The fixed cradle of a draw-out circuit breaker has two side walls. They need tying together along the front line of floor bolts, by a member that also carries the breaker's earth springs. Datum: middle of that line, on top of the walls' feet.

- Walls: inner faces 322 mm apart, inside bend radius 3 mm. Their feet reach in to 112 mm from the middle.
- Floor bolts: M12, 125 mm to each side; they also pass through the feet.
- Earth springs: seated 12 mm above the datum, on feet lying from 12 mm behind the line to 32 mm in front. Eight M5 screws, 7 and 65 mm to each side, 2 mm behind and 22 mm in front of the line, reached only from above.
- Slide rails pass 19 mm above the datum; from a corner 39 mm in front of the line, rounded to a 4 mm radius, they slope down to 1 mm above it, reached at 46 mm.
- Load: a share of 80 kg, and the springs' earth-fault current.
- Indoors; 1,500 a year.

Two walls, two floor bolts and a raised earthing seat have to meet in one member. An inverted channel does this: its legs stand on the walls' feet, where short welds hold them, and its top is the seat at 12 mm. It is 3 mm DC01 sheet, laser cut and folded twice, which needs no dedicated tool.

- **Width 80 mm.** The flat top then runs to 34 mm in front of the bolt line, so the spring feet, which end at 32 mm, lie clear of the bend. The front leg ends at 40 mm and clears the rails' slope by 3 mm.
- **Length 314 mm.** Each end stops 4 mm short of its wall and so clears the 3 mm bend radius.
- **Eight M5 threads in the sheet.** The screws are reached only from above, so no loose nut could be held below. The 3 mm web gives 3 / 0.8 = 3.75 turns, and the 9 mm hollow below takes the screw ends.
- **Two 30 mm holes** let the M12 bolts, their 24 mm washers and a socket of about 25 mm down to the walls' feet. The bolts clamp the feet, and the welds hold the channel to them. Bolts that bore on the web could not be tightened: it spans 74 mm between its legs with nothing under it and yields at about 2 kN, while an M12 bolt of class 8.8 at 80 N m pulls with 80 / (0.2 × 0.012) = 33,000 N. The washers reach in to 125 - 12 = 113 mm, so they lie wholly on the feet. Washer and head end 2.5 + 7.5 = 10 mm above the datum, 9 mm below the rails.

Zinc plating follows welding. It protects the steel and still conducts under the earth springs, which paint would not.

CAD program (build123d, mm):

```python
"""Front floor channel."""

import math
from build123d import *

def polar(centre, radius, angle):
    return (centre[0] + radius * math.cos(math.radians(angle)), centre[1] + radius * math.sin(math.radians(angle)))


def heading(a, b):
    return math.degrees(math.atan2(b[1] - a[1], b[0] - a[0]))


def grid(us, vs):
    return [(u, v) for u in us for v in vs]


def both(size):
    return (-size, size)


LEFT, RIGHT = HANDS = (-1, 1)
SHEET = 3
WALL_X = 161  # inner face
FLOOR_CHANNEL_Y, FLOOR_CHANNEL_W, FLOOR_CHANNEL_H = (133, 325), 80, 12
MOUNT_X, MOUNT_ACCESS = 125, 30  # two M12 floor bolts, whose heads and socket pass down to the walls' feet
EARTH_X, EARTH_JAW_Y = both(36), 335  # middle of each pair of earth springs; this y runs from the cradle's rear, where the bolt line lies at 325
EARTH_HOLES = grid([29], both(12))
EARTH_SCREWS = [(x + hand * u, EARTH_JAW_Y + v) for x, hand in grid(EARTH_X, HANDS) for u, v in EARTH_HOLES]
CUT = Mode.SUBTRACT
X, Y, Z = Vector(1, 0, 0), Vector(0, 1, 0), Vector(0, 0, 1)
AXES = {"x": X, "y": Y, "z": Z}
VIEWS = {"x": Plane.YZ, "y": Plane.XZ, "z": Plane.XY}


def view(axis, level):
    """The sketch plane square to an axis."""
    return Plane(AXES[axis] * level, VIEWS[axis].x_dir, VIEWS[axis].z_dir)


def outline(*corners):
    """A polygon; a third number rounds that corner."""
    if sum(a[0] * b[1] - a[1] * b[0] for a, b in zip(corners, corners[1:] + corners[:1])) < 0:
        corners = corners[::-1]
    with BuildSketch() as sketch:
        Polygon(*[c[:2] for c in corners], align=None)
        for radius in sorted({c[2] for c in corners if len(c) > 2}):
            fillet([sketch.vertices().sort_by_distance((*c[:2], 0))[0] for c in corners if c[2:] == (radius,)], radius)
    return sketch.sketch


def discs(points, d):
    with BuildSketch() as sketch:
        with Locations(*points):
            Circle(d / 2)
    return sketch.sketch


def folded(t, *path, radius=None):
    """The section of a sheet bent along its middle line; the inside radius is one thickness unless given."""
    radius = radius or t
    ways = [heading(a, b) for a, b in zip(path, path[1:])]
    sides = {1: [], -1: []}
    for point, before, after in zip(path, ways[:1] + ways, ways + ways[-1:]):
        turn = (after - before + 180) % 360 - 180
        for side, corners in sides.items():
            corner = polar(point, t / 2 / math.cos(math.radians(turn / 2)), before + turn / 2 + side * 90)
            corners.append((*corner, radius if turn * side > 0 else radius + t) if turn else corner)
    return outline(*sides[-1], *sides[1][::-1])


def prism(axis, start, end, sketch, mode=Mode.ADD):
    extrude(view(axis, min(start, end)) * sketch, abs(end - start), dir=AXES[axis], mode=mode)


def holes(axis, start, end, points, d):
    prism(axis, start, end, discs(points, d), CUT)


def floor_channel():
    leg, top = (FLOOR_CHANNEL_W - SHEET) / 2, FLOOR_CHANNEL_H - SHEET / 2
    prism("x", *both(WALL_X - 4), folded(SHEET, (-leg, 0), (-leg, top), (leg, top), (leg, 0)))
    holes("z", 0, FLOOR_CHANNEL_H, grid(both(MOUNT_X), [0]), MOUNT_ACCESS)


with BuildPart() as part:
    floor_channel()
    holes("z", 0, FLOOR_CHANNEL_H, [(x, y - FLOOR_CHANNEL_Y[1]) for x, y in EARTH_SCREWS], 5)

result = part.part
```
